We need the lever that pushes a can of up to 73 mm onto the needle of a hand-held can tap. Take the rivet axis as datum, handle toward −Y, z = 0 where the other lever bears from above.

The rivet's shank is 6.08 mm; a disc spring presses at z = −10. The largest can's centre lies at (5.9, 44.8). The other lever's latch arm runs at radius 85.5 to 99, z = −5.5 to −1.5, with teeth up to z = 1.5; catch them 2 mm deep with a face at −6° from −Y, facing +X. A clip-on adapter grips a ledge at radius 46.5 about (2.5, 45.5), z = −2, centred on the 169° direction, and its 2.5 × 12.5 mm key enters from below at radius 38.

The palm pushes with 200 N at 95 mm; the can returns 430 N at 44 mm. Moulds open straight, without side cores. Yearly need: 100,000.

The jaw's bed has the largest can's own radius, 36.5 mm, so that can lies in it fully and smaller ones settle near its middle. Glass-filled nylon, PA6-GF30, is stiff enough and moulds in two halves.

At the rivet the lever is 10 mm thick; the jaw grows to 20 mm and the handle returns to 12 mm about z = 0, so the can's force and the hand's lie in one plane. Coring from below leaves 3 mm outer walls, 1.5 mm webs and about 4 mm inside the neck, which is in tension. One of the jaw's pockets takes the adapter's key, and the rib round its back gives the ledge.

A tab on the handle carries the hook. The recess round it is open below, so it needs no side core, and clears the teeth by 0.5 mm above and the arm by more than 1 mm on each side. The hook's ramp rides over a tooth, and its upright face drops behind.

CAD program (CadQuery, mm):

```python
"""Pressing lever."""

import math
import cadquery as cq

JAW_Z, HANDLE_Z = 10, 6  # half widths, on the full side to bear a grip of 200 N
CRANK = (-32, -68)  # between these the handles come back into the jaws' plane
PARTING = 2  # so far behind each bearing face; the back ribs stand on it
DRAFT, EDGE_R, RIB_EDGE_R, RAMP_R = 1, 1.5, 1, 4
P_RIB_T = 7.5
PIVOT_HOLE, PIVOT_BOSS = 6.2, 14
P_WALL = 3
SKIN = 3
WEB = 1.5
CELL_R = 0.8
NECK_WALL, NECK_END = 4.5, 22  # on the inside of each jaw's neck, which the squeeze stretches
LATCH_R = (85.5, 99)
HOOK = -6
TOOTH_TOP = 1.5
TAB_END, TAB_UNDER = -14, 2
HOOK_LAND, CATCH = 1.3, 2
RECESS_END, RECESS_PLAY = 14.5, 2


def polar(centre, radius, angle):
    angle = math.radians(angle)
    return centre[0] + radius * math.cos(angle), centre[1] + radius * math.sin(angle)


P_CENTRE, P_IN, P_OUT, P_RIB = (2.5, 45.5), 33, 43.5, 46.5
P_TIP, P_MIDDLE, P_NECK, P_RIB_END = 94, 169, 213, 121  # angles round the jaw
CRADLE_R, CRADLE_ANGLES = 73 / 2, (98, 245)
CRADLE = polar(P_CENTRE, P_IN - CRADLE_R, P_MIDDLE)
P_RAMP, P_RAMP_FOOT = (22, 32.5), 8  # from the bearing face up to the jaw's full width
HANDLE_X, HUMP_X, TAPER_Y, KNEE_Y = (0.5, 17), 14, -48, -100
TIP_ANGLE, TIP_LENGTH, TIP_R = 31, 19, 8.5
P_WEBS, P_SPOKES = (0, -14, -30, -46, -62, -116), (118, 138, 158, 180)
P_SOLID = (((-20, 19.5), 32, 22), ((10, -1), 11, 12), ((0, -92), 60, 24))  # in the neck, beside the rivet, round the latch
P_PINS = {4: [(8.5, 0), (-32.5, 27), (-22, 12)], 3: [(-29.5, 21.5), (-26, 16.5)], 2: [(-17, 10.5)]}


def toward_x(start, angle, x):
    """Where the line from start, at that angle, reaches x."""
    return x, start[1] + (x - start[0]) * math.tan(math.radians(angle))


def round_corners(face, *corners):
    for place, radius in corners:
        corner = min(face.Vertices(), key=lambda v: (v.Center() - cq.Vector(place)).Length)
        face = face.fillet2D(radius, [corner])
    return face


def outline(plan):
    """The sides of a plan, counterclockwise, each as its start, middle and end."""
    sides = [(e.startPoint(), e.positionAt(0.5), e.endPoint()) for e in plan.outerWire().Edges()]
    loop = [sides.pop(0)]
    while sides:
        end = loop[-1][2]
        gaps = [min((s[0] - end).Length, (s[2] - end).Length) for s in sides]
        side = sides.pop(gaps.index(min(gaps)))
        loop.append(side if (side[0] - end).Length < (side[2] - end).Length else side[::-1])
    area = sum(a.cross(m).z + m.cross(b).z for a, m, b in loop)
    return loop if area > 0 else [side[::-1] for side in reversed(loop)]


def bend(side):
    """Positive for an arc that bulges outward, negative for a hollow one, 0 for a straight side."""
    a, m, b = side
    turn = (m - a).cross(b - m).z
    return turn if abs(turn) > 1e-8 else 0


def inward(side, p):
    """How far p lies inside a side, and the inward direction there."""
    a, m, b = side
    u, v, turn = m - a, b - a, bend(side)
    if not turn:
        normal = cq.Vector(-v.y, v.x, 0).normalized()
        return (p - a).dot(normal), normal
    uu, vv = u.dot(u), v.dot(v)
    centre = a + cq.Vector(v.y * uu - u.y * vv, u.x * vv - v.x * uu, 0) * (0.5 / turn)
    way, spoke = math.copysign(1, turn), centre - p
    return way * ((a - centre).Length - spoke.Length), spoke.normalized() * way


def inset_corner(before, after, inset):
    """Where two neighbouring sides meet once both have moved inward."""
    p = after[0]
    for _ in range(6):
        (g, n), (h, k) = inward(before, p), inward(after, p)
        det = n.cross(k).z
        if abs(det) < 1e-3:  # tangent
            return after[0] + k * inset
        g, h = inset - g, inset - h
        p = p + cq.Vector(g * k.y - h * n.y, h * n.x - g * k.x, 0) * (1 / det)
    return p


def contour(loop, inset, z):
    """The edges of the outline moved inward, at height z."""
    up = cq.Vector(0, 0, z)
    corners = [inset_corner(loop[i - 1], loop[i], inset) + up for i in range(len(loop))]
    edges = []
    for side, start, end in zip(loop, corners, corners[1:] + corners[:1]):
        if bend(side):
            middle = side[1] + inward(side, side[1])[1] * inset + up
            edges.append(cq.Edge.makeThreePointArc(start, middle, end))
        else:
            edges.append(cq.Edge.makeLine(start, end))
    return edges


def drafted_wall(base, end):
    """The plane or cone between an edge of the plan and the same edge at the far end."""
    a, b, c, d = base.startPoint(), base.endPoint(), end.endPoint(), end.startPoint()
    if base.geomType() == "LINE":
        return cq.Face.makeFromWires(cq.Wire.makePolygon([a, b, c, d], close=True))
    centre = base.arcCenter()
    skew = max(abs((p - centre).normalized().cross(q - p).z) for p, q in ((a, d), (b, c)))
    if skew > 1e-6:  # a sharp corner cuts the cone aslant
        return cq.Face.makeRuledSurface(base, end)
    axis = (a - centre).cross(base.tangentAt(0)).normalized()
    profile = cq.Face.makeFromWires(cq.Wire.makePolygon([a, d, cq.Vector(a.x, a.y, d.z)], close=True))
    turned = cq.Solid.revolve(profile, math.degrees(base.Length() / base.radius()), centre, centre + axis)
    return next(f for f in turned.Faces() if f.geomType() == "CONE")


def drafted(plan, z, length, way):
    """The plan, drawn from height z up (way 1) or down (-1), with draft."""
    loop = outline(plan)
    base = contour(loop, 0, z)
    end = contour(loop, length * math.tan(math.radians(DRAFT)), z + way * length)
    walls = [drafted_wall(low, high) for low, high in zip(base, end)]
    caps = [cq.Face.makeFromWires(cq.Wire.assembleEdges(edges)) for edges in (base, end)]
    return cq.Solid.makeSolid(cq.Shell.makeShell(walls + caps))


def side_view(points, radii):
    """All that lies under this line, seen from the side."""
    line = [(130, points[0][1]), *points, (-140, points[-1][1]), (-140, -30), (130, -30)]
    profile = cq.Face.makeFromWires(cq.Wire.makePolygon([cq.Vector(-140, y, z) for y, z in line], close=True))
    profile = round_corners(profile, *(((-140, y, z), r) for (y, z), r in zip(points, radii)))
    return cq.Workplane(obj=cq.Solid.extrudeLinear(profile, cq.Vector(280, 0, 0)))


def crank(z0, z1, *ramp):
    """A lever's face from the jaw down to the handle."""
    return side_view([*ramp, (CRANK[0], z0), (CRANK[1], z1)], [RAMP_R, P_RAMP_FOOT][:len(ramp)] + [100, 100])


def rim(part):
    """The edges where upright walls meet the faces above and below."""
    upright = part.faces().filter(lambda f: abs(f.normalAt().z) < 0.05).edges().vals()
    level = part.faces().filter(lambda f: abs(f.normalAt().z) >= 0.05)
    return level.edges().filter(lambda e: any(e.isSame(u) for u in upright))


def lever_body(plan, face, back, rib, rib_t):
    """The plan drafted both ways from the parting, trimmed to its face and back and rounded, with its back rib."""
    body = cq.Workplane(obj=drafted(plan, -PARTING, 2 * JAW_Z, 1))
    body = body.union(cq.Workplane(obj=drafted(plan, -PARTING, 2 * JAW_Z, -1)))
    body = body.intersect(face).cut(back)
    body = rim(body).fillet(EDGE_R)
    back_rib = cq.Workplane(obj=drafted(rib, -PARTING, rib_t, -1)).faces("<Z").edges().fillet(RIB_EDGE_R)
    hole = cq.Workplane(origin=(0, 0, -1.5 * JAW_Z)).circle(PIVOT_HOLE / 2).extrude(3 * JAW_Z)
    return body.union(back_rib).cut(hole)


def cells(plan, face, wall, centre, inside, spokes, webs, solid, pins):
    """The pockets and holes that core a lever from behind, between its walls and webs, up to one skin under its face."""
    neck_r = inside + NECK_WALL + CELL_R
    half = math.sqrt(neck_r**2 - (centre[1] - NECK_END) ** 2)
    neck = (
        cq.Workplane()
        .moveTo(centre[0] - half, NECK_END)
        .threePointArc((centre[0], centre[1] - neck_r), (centre[0] + half, NECK_END))
        .close()
        .val()
    )
    room = cq.Sketch().face(plan.outerWire().offset2D(-wall - CELL_R)[0]).face(neck, mode="s")
    for middle, width, height in solid:
        room = room.push([middle]).rect(width + 2 * CELL_R, height + 2 * CELL_R, mode="s")
    room = (
        room.push([(0, 0)])
        .circle(PIVOT_BOSS / 2 + CELL_R, mode="s")
        .push([(0, y) for y in webs])
        .rect(140, WEB + 2 * CELL_R, mode="s")
        .push([cq.Location(cq.Vector(*polar(centre, 40, a)), cq.Vector(0, 0, 1), a) for a in spokes])
        .rect(20, WEB + 2 * CELL_R, mode="s")
        .reset()
        .clean()
    )
    cores = []
    for cell in room:
        if cell.Area() > 4:
            pocket = cq.Face.makeFromWires(cell.outerWire().offset2D(CELL_R)[0])
            cores.append(drafted(pocket, -JAW_Z, 2 * JAW_Z, 1))
    for across, places in pins.items():
        top_r = across / 2 - 2 * JAW_Z * math.tan(math.radians(DRAFT))
        for x, y in places:
            cores.append(cq.Solid.makeCone(across / 2, top_r, 2 * JAW_Z, cq.Vector(x, y, -JAW_Z)))
    pockets = cq.Workplane(obj=cores[0].fuse(*cores[1:])).intersect(face.translate((0, 0, -SKIN)))
    return rim(pockets).filter(lambda e: e.Center().z > -JAW_Z + 1).fillet(CELL_R / 2)


def back_rib(centre, jaw, rib, tip, neck, x):
    """Round the back of a jaw from the angle tip to the angle neck, then straight on to the handle at x."""
    inner, inner_tip = jaw - 2, tip + math.copysign(6, tip - neck)
    outer_neck, inner_neck = polar(centre, rib, neck), polar(centre, inner, neck)
    outer_tip = polar(centre, rib, tip)
    plan = (
        cq.Workplane()
        .moveTo(*outer_neck)
        .threePointArc(polar(centre, rib, (neck + tip) / 2), outer_tip)
        .lineTo(*polar(centre, inner, inner_tip))
        .threePointArc(polar(centre, inner, (neck + inner_tip) / 2), inner_neck)
        .lineTo(*toward_x(inner_neck, neck + 90, x))
        .lineTo(*toward_x(outer_neck, neck + 90, x))
        .close()
    )
    return round_corners(cq.Face.makeFromWires(plan.val()), (outer_tip, 4))


def catch_x(angle):
    return sum(LATCH_R) / 2 * math.sin(math.radians(angle))


def catch(ramp, angle):
    """The hook: its ramp, seen from the end of the handles, and an upright face that points at the rivet."""
    past = catch_x(angle) + 2
    barb = (
        cq.Workplane("XZ", origin=(0, 5 - LATCH_R[0], 0))
        .polyline([*ramp, (past, ramp[-1][1]), (past, ramp[0][1])])
        .close()
        .extrude(LATCH_R[1] - LATCH_R[0] + 10)
    )
    beyond = cq.Workplane().box(40, 300, 40, centered=(False, True, True)).rotate((0, 0, 0), (0, 0, 1), angle)
    return barb.cut(beyond)


def pressing_plan():
    neck, throat = polar(P_CENTRE, P_OUT, P_NECK), polar(CRADLE, CRADLE_R, CRADLE_ANGLES[1])
    heel, hollow = toward_x(neck, P_NECK + 90, HANDLE_X[0]), toward_x(throat, CRADLE_ANGLES[1] + 90, 0)
    hump, taper, knee = (HUMP_X, hollow[1]), (HANDLE_X[1], TAPER_Y), (HANDLE_X[1], KNEE_Y)
    tab = [(HANDLE_X[0], -LATCH_R[0]), (TAB_END, -LATCH_R[0]), (TAB_END, -LATCH_R[1]), (HANDLE_X[0], -LATCH_R[1])]
    inside, outside = polar(CRADLE, CRADLE_R, CRADLE_ANGLES[0]), polar(P_CENTRE, P_OUT, P_TIP)
    tip = polar(knee, TIP_LENGTH, TIP_ANGLE - 90)
    tip_middle = polar(polar(tip, TIP_R, TIP_ANGLE - 180), TIP_R, TIP_ANGLE - 90)
    tip_end = polar(tip, 2 * TIP_R, TIP_ANGLE - 180)
    bottom = toward_x(tip_end, TIP_ANGLE - 90, HANDLE_X[0])
    plan = (
        cq.Workplane()
        .moveTo(*inside)
        .threePointArc(polar(CRADLE, CRADLE_R, sum(CRADLE_ANGLES) / 2), throat)
        .lineTo(*hollow)
        .lineTo(*hump)
        .lineTo(*taper)
        .lineTo(*knee)
        .lineTo(*tip)
        .threePointArc(tip_middle, tip_end)
        .lineTo(*bottom)
        .lineTo(*tab[3])
        .lineTo(*tab[2])
        .lineTo(*tab[1])
        .lineTo(*tab[0])
        .lineTo(*heel)
        .lineTo(*neck)
        .threePointArc(polar(P_CENTRE, P_OUT, (P_TIP + P_NECK) / 2), outside)
        .close()
    )
    return round_corners(
        cq.Face.makeFromWires(plan.val()),
        *zip((hollow, hump, taper, knee), (4, 11.5, 100, 10)),
        *zip((heel, *tab, bottom), (4, 4, 2.5, 2.5, 3.5, 6)),
        (inside, 2),
        (outside, 2),
    )


def latch_recess():
    """The room under the handle and its tab that the latch arm passes through; it leaves the hook standing."""
    hook = catch([(TAB_END, TAB_UNDER), (catch_x(HOOK) - HOOK_LAND, TOOTH_TOP - CATCH)], HOOK)
    length, width = RECESS_END - TAB_END + 5, LATCH_R[1] - LATCH_R[0] + 2 * RECESS_PLAY
    recess = (
        cq.Workplane(origin=(RECESS_END - length / 2, -sum(LATCH_R) / 2, -JAW_Z))
        .rect(length, width)
        .extrude(JAW_Z + TAB_UNDER, taper=DRAFT)
    )
    return recess.cut(hook)


plan, face = pressing_plan(), crank(0, HANDLE_Z, (P_RAMP[1], JAW_Z), (P_RAMP[0], 0))
rib = back_rib(P_CENTRE, P_OUT, P_RIB, P_RIB_END, P_NECK, HANDLE_X[0] + 1.5)
body = lever_body(plan, face, crank(-JAW_Z, -HANDLE_Z), rib, P_RIB_T)
pockets = cells(plan, face, P_WALL, CRADLE, CRADLE_R, P_SPOKES, P_WEBS, P_SOLID, P_PINS)

result = body.cut(pockets).cut(latch_recess())
```
